Two of these hold a tape cartridge down on its landing pads while the tape runs; we need 100,000 a year.

Each is spot-welded under a stainless steel lip, 16 mm long in the direction in which the cartridge slides in and 7 mm wide. Take the lip's underside, at its middle, as the datum. The cartridge's smooth top slides in 1.5 mm below it, and rises to 0.6 mm below it once the cartridge has landed. The pair should then press with about 10 N, shared front and rear. The cartridge's edge arrives from the front and must not catch.

There is room for 35 mm each way from the lip's middle. Beyond the lip the spring may rise 1.9 mm above the datum at the front and 1.4 mm at the rear. Air up to 50 °C, no corrosion.

The gap is only 0.6 mm when the cartridge is down, so a coil spring is out. A flat leaf fits: hard stainless 301 strip, 0.3 mm thick and 6 mm wide, stamped.

Its middle 20 mm lies flat under the lip, which takes the push. From there one arm reaches forward and one rearward, and each touches the cartridge 26 mm from the middle. The program draws the spring loaded, with its arms sloping 1.2°. They are formed 7° steeper, at 8.2°, so each is deflected 16 x tan 7° = 2.0 mm. Measured from the lip's edge an arm is 18 mm long and has 1.3 N/mm. That gives 2.6 N an arm, or 10 N for the pair of springs. Bending stress is 2.6 x 18 / 0.09 = 520 MPa, which hard 301 bears.

Both ends turn up. The front one rises 2 mm, as a ramp for the cartridge's edge. The bends have an inside radius of four thicknesses, so that the hard strip does not crack.

CAD program (CadQuery, mm):

```python
"""Leaf spring, drawn as it sits when loaded. It must be formed with both arms 7° steeper than here."""

import math

import cadquery as cq


def about(middle, size):
    return middle - size / 2, middle + size / 2


GAP = 0.3
LEAF_T = 0.3
LEAF_W = 6


def bent(plane, points, t, r, span):
    """Sheet t thick along a middle line, with bends of inside radius r, drawn out between two offsets."""
    points = [cq.Vector(*p) for p in points]
    normals = [cq.Vector(a.y - b.y, b.x - a.x).normalized() for a, b in zip(points, points[1:])]
    radius = r + t / 2

    def side(d):
        """Start, three points for each bend, and end of the line at distance d from the middle line."""
        line = [points[0] + normals[0] * d]
        for p, n1, n2 in zip(points[1:], normals, normals[1:]):
            turn = math.copysign(radius, n1.cross(n2).z)
            mitre = (n1 + n2) * (1 / (1 + n1.dot(n2)))
            centre = p + mitre * turn
            line += [centre - n * (turn - d) for n in (n1, mitre.normalized(), n2)]
        line.append(points[-1] + normals[-1] * d)
        return [(p.x, p.y) for p in line]

    upper, lower = side(t / 2), side(-t / 2)
    section = cq.Workplane(plane).workplane(offset=span[0]).moveTo(*lower[0])
    for line in (upper, lower[::-1]):
        section = section.lineTo(*line[0])
        for i in range(1, len(line) - 1, 3):
            section = section.lineTo(*line[i]).threePointArc(line[i + 1], line[i + 2])
        section = section.lineTo(*line[-1])
    return section.close().extrude(span[1] - span[0])


z, tip = -LEAF_T / 2, -LEAF_T / 2 - GAP - 0.04
leaf = bent(
    "YZ",
    [(-30, tip + 2), (-26, tip), (-10, z), (10, z), (26, tip), (29, tip + 1.2)],
    LEAF_T,
    4 * LEAF_T,
    about(0, LEAF_W),
)

result = leaf
```
